On the underside of a robot's forearm, a toothed belt runs in a room 264 mm long and 82 mm wide that opens downward in a flat machined face 106 mm wide. The room must be closed against dust and oil mist, yet open quickly to set the belt. Measured from the room's rear end, eight M4 threads lie at 10, 92, 174 and 256 mm, each 47 mm to either side of the middle. A rubber gasket 1 mm thick goes between. The pulleys end 2.5 mm inside the face. The face runs at least 9 mm past the room at the rear and 8.5 mm at the front. The only loads are the gasket's squeeze and handling, on a link where mass counts. Make 60 a year.

The gasket needs even pressure along a long, narrow frame, and the arm needs little mass. A flat sheet of 2 mm 5052 aluminium, laser cut, tumbled and painted, gives the low mass: 280 × 104 × 2 mm weighs about 157 g. On a gasket of soft sponge it also presses evenly enough, as the last paragraph shows.

It can stay flat because the pulleys end inside the face; with the gasket squeezed to 1.5 mm they clear the sheet by 4 mm.

The width of 104 mm stays 1 mm inside the face's edge on each side, so nothing stands out to catch. It leaves 5 mm from the screws' centres to the edge, which is narrow but enough for light clamping. Lengthwise the sheet overlaps the room by 9 mm at the rear and 7 mm at the front. Eight holes of 4.5 mm, 82 mm apart along the sides, press the gasket down.

Solid rubber they wouldn't press evenly. To squeeze 1 mm of it by 0.15 mm takes about 0.6 N/mm², or 6.6 N on each millimetre of a side 11 mm wide. Under that load the sheet would bow by about 0.3 mm between two screws, even if half its width helped: twice the squeeze. The ends have no screw for 94 mm. Oil mist could pass there. So the gasket's designer is asked for soft closed-cell NBR sponge instead, 2 mm thick and squeezed to 1.5 mm. Round each screw it holds a steel ring of 4.3 × 7 × 1.5 mm, on which the sheet comes to rest; 2.5 mm of sponge stays between ring and room. The sponge is self-adhesive toward the sheet, and its holes of 6.5 mm grip the rings, so that none drop when the cover comes off. Without the rings the sponge carries only about 45 N at each screw, so the screws would either crush it or be too slack to stay tight. At about 0.05 N/mm² the sheet then bows by less than 0.05 mm along the sides and about 0.3 mm at the ends, within the squeeze of 0.5 mm. Screws M4 × 10 reach 6.5 mm into their threads.

The part in build123d (millimetres):

```python
"""Belt cover. x runs forward along the forearm, and the belt's room begins at x = 538. It is drawn upside down: z = 0 lies on the gasket, and z points out of the room."""

import math
from typing import NamedTuple
from build123d import *

PITCH = {3: 0.5, 4: 0.7, 5: 0.8, 6: 1, 8: 1.25, 10: 1.5, 12: 1.75, 14: 1.5}  # coarse, but for M14, which is fine
TAP_DRILL = {3: 2.5, 4: 3.3, 5: 4.2, 6: 5, 8: 6.8, 10: 8.5, 12: 10.2, 14: 12.5}
CLEARANCE = {3: 3.4, 4: 4.5, 5: 5.5, 6: 6.6, 8: 9, 10: 11}
COUNTERBORE = {3: 6, 4: 7.5, 5: 9.5, 6: 11, 8: 14, 10: 17}
DRILL_POINT = 140


class Holes(NamedTuple):
    """Like holes in one face, whose z points out of the metal. Tapped ones are drawn at the thread's diameter."""

    face: Location
    at: tuple
    d: float
    depth: float
    kind: str = "drill"  # or "tap", "ream"
    through: bool = False
    sink: tuple = (0, 0)  # counterbore: diameter, depth
    deeper: float = 0  # the tap drill breaks through at this depth
    point: float = DRILL_POINT

    @property
    def drill(self):
        return TAP_DRILL[self.d] if self.kind == "tap" else self.d - 0.2 * (self.kind == "ream")

    @property
    def drilled(self):
        """How deep the drill's full diameter goes."""
        if self.through:
            return self.depth + 0.5
        return self.deeper or self.depth + (2.5 * PITCH[self.d] if self.kind == "tap" else self.kind == "ream")

    def seats(self):
        """Where the screws' heads bear."""
        return [self.face * Pos(x, y, -self.sink[1]) for x, y in self.at]


def grid(xs, ys):
    return tuple((x, y) for x in xs for y in ys)


def clear(face, at, size, depth, sunk=0):
    return Holes(face, at, CLEARANCE[size], depth, through=True, sink=(COUNTERBORE[size], sunk) if sunk else (0, 0))


def chamfered(points):
    out = []
    for before, here, after in zip([points[-1], *points], points, [*points[1:], points[0]]):
        for other in (before, after) if len(here) > 2 else ():
            share = here[2] / math.dist(here[:2], other[:2])
            out.append((here[0] + (other[0] - here[0]) * share, here[1] + (other[1] - here[1]) * share))
        out += [here] * (len(here) == 2)
    return out


def spun(points):
    return Solid.revolve(Face(Wire.make_polygon([(r, 0, z) for r, z in chamfered(points)])), 360, Axis.Z)


def drill(*patterns):
    """Cuts hole patterns into the part that is being built."""
    for holes in patterns:
        r, tip = holes.d / 2, holes.drill / 2
        mouth = [(holes.sink[0] / 2, 0), (holes.sink[0] / 2, -holes.sink[1]), (r, -holes.sink[1])] if holes.sink[0] else [(r, 0)]
        if holes.through:
            end = [(r, -holes.drilled), (0, -holes.drilled)]
        else:
            step = [(r, -holes.depth), (tip, -holes.depth)] if tip < r else []
            end = [*step, (tip, -holes.drilled), (0, -holes.drilled - tip / math.tan(math.radians(holes.point / 2)))]
        cutter = spun([(0, 0), *mouth, *end])
        add([holes.face * Pos(x, y) * cutter for x, y in holes.at], mode=Mode.SUBTRACT)


def panel(x0, x1, y0, y1, radius):
    """A rounded rectangle between these limits."""
    with BuildSketch() as sketch:
        with Locations(((x0 + x1) / 2, (y0 + y1) / 2)):
            RectangleRounded(x1 - x0, y1 - y0, radius)
    return sketch.sketch


BOX_START = 533
FORK_TIP = 812
FORK_HALF = 53
BELT_COVER = (BOX_START - 4, FORK_TIP - 3, 1 - FORK_HALF, FORK_HALF - 1, 5)
BELT_COVER_THICK = 2  # stiff enough on a gasket of soft sponge, with a steel ring round each screw
BELT_COVER_BOLTS = grid((548, 630, 712, 794), (-47, 47))
BELT_COVER_HOLES = clear(Pos(0, 0, BELT_COVER_THICK), BELT_COVER_BOLTS, 4, BELT_COVER_THICK)


def plate(outline, thickness, *holes):
    with BuildPart() as part:
        extrude(outline, thickness)
        drill(*holes)
    return part.part


def belt_cover_outline():
    return panel(*BELT_COVER)


result = plate(belt_cover_outline(), BELT_COVER_THICK, BELT_COVER_HOLES)
```
